- Locks a folding arm joint on a drone, and must leave no play. It is worked by a gloved hand, without tools.
- Datum: the plane where the joint's halves meet; plus is toward the rotor.
- Fixed half: 38 mm diameter back to −10, male thread M40 × 1.5 from −10 to −18, then an O-ring that should drag on a 40.2 mm bore, in a 40 mm land that ends at −24.
- Moving half: 38 mm diameter out to +19, then a cone at 30° to the axis, down to 34 mm at +22.5, and 34 mm beyond.
- To fold, the sleeve slides 36 mm outward, and stays on the arm. A bolt head blocks the way from +59.5.
- Load: 54 N m of bending across the joint, in both directions.
- 600 a year, used in rain and grit.

Play goes only if the two halves are pulled together, so this is a union nut. A 30° cone in its front end bears on the moving half's cone. As the thread tightens, the cone bears all round, centres that half and draws the faces shut, which leaves no play whichever way the arm is loaded. It doesn't keep them shut at full load. With 5 N m from the hand, and a friction of 0.15 on the greased thread and cone, the pull is about 550 N. The faces' edge is 19 mm from the axis, so that holds about 10 N m. Beyond it the faces part on one side and spring back; at 54 N m the sleeve's stretch alone lets them part by about 0.01 mm.

It is turned from 6061 tube in one piece, 44 mm outside and 45 mm long. Slid back by 36 mm, its front end reaches +59, just short of the bolt head. The wall is 2 mm over the thread. If the sleeve alone carried the 54 N m there, it would see about 20 MPa, so a stronger alloy gains nothing.

On a smooth outside a wet glove would slip: at a friction of 0.2, 5 N m would take a squeeze of about 570 N, more than most hands give in gloves. So the outside has a straight knurl of 1 mm pitch, 0.4 mm deep, whose grooves lie across the hand's pull. It is cut, since rolling would press the thin wall out of round, and a cut knurl has to start at an end. It runs from the front end back to −5, short of the thread, and leaves at least 2.5 mm of wall.

The bore runs in steps: 40.2 mm for the O-ring, with a flared mouth so that the ring isn't cut, then the thread, then 38.2 mm over the heads. The female thread is 12.5 mm long, so all 8 mm of the male thread engages. Unscrewing takes just over five turns.

The part in CadQuery (millimetres):

```python
"""Short lock sleeve."""

import cadquery as cq
from math import radians, tan

HEAD = 38
HEAD_L = 19
SOCKET = 34
SLEEVE = 44
THREAD = 40
LAP = 22
STEP = 10
FINE_PITCH = 1.5
THREAD_L = 8
SLEEVE_PLAY = 0.2
LIP_L = 4
LIP_ANGLE = 30
KNURL_FROM = -5  # from there to the front end, where the cutting wheel starts
KNURL_GROOVES = 138  # 1 mm pitch
KNURL_DEPTH = 0.4


def on_cone(radius):
    """The point at that radius of the cone on which the sleeve bears."""
    return radius, HEAD_L + (HEAD / 2 - radius) * tan(radians(90 - LIP_ANGLE))


def sleeve_section():
    """Outside and inside as (radius, z), from the mouth over the thread to the cone."""
    mouth, end, outer = -LAP, HEAD_L + LIP_L, SLEEVE / 2
    crest, seal = THREAD / 2, (THREAD + SLEEVE_PLAY) / 2
    guide, lip = (HEAD + SLEEVE_PLAY) / 2, (SOCKET + SLEEVE_PLAY) / 2
    first, last = -STEP - THREAD_L, -STEP + 3 * FINE_PITCH
    outside = [(outer - 0.5, mouth), (outer, mouth + 0.5), (outer, end - 2), (outer - 2, end)]
    inside = [
        (seal + 0.6, mouth),
        (seal, mouth + 1),
        (seal, first),
        (crest, first),
        (crest, last),
        (guide, last),
        on_cone(guide),
        on_cone(lip),
        (lip, end),
    ]
    return outside, inside


outside, inside = sleeve_section()
sleeve = (
    cq.Workplane("XZ")
    .polyline(outside + inside[::-1])
    .close()
    .revolve(360, (0, 0, 0), (0, 1, 0))
)

# straight knurl
knurl = (
    cq.Workplane("XY", origin=(0, 0, KNURL_FROM))
    .polarArray(SLEEVE / 2, 0, 360, KNURL_GROOVES)
    .polygon(4, 2 * KNURL_DEPTH)  # a square with one corner inward, for a groove of 90 degrees
    .extrude(HEAD_L + LIP_L - KNURL_FROM)
)

result = sleeve.cut(knurl)
```
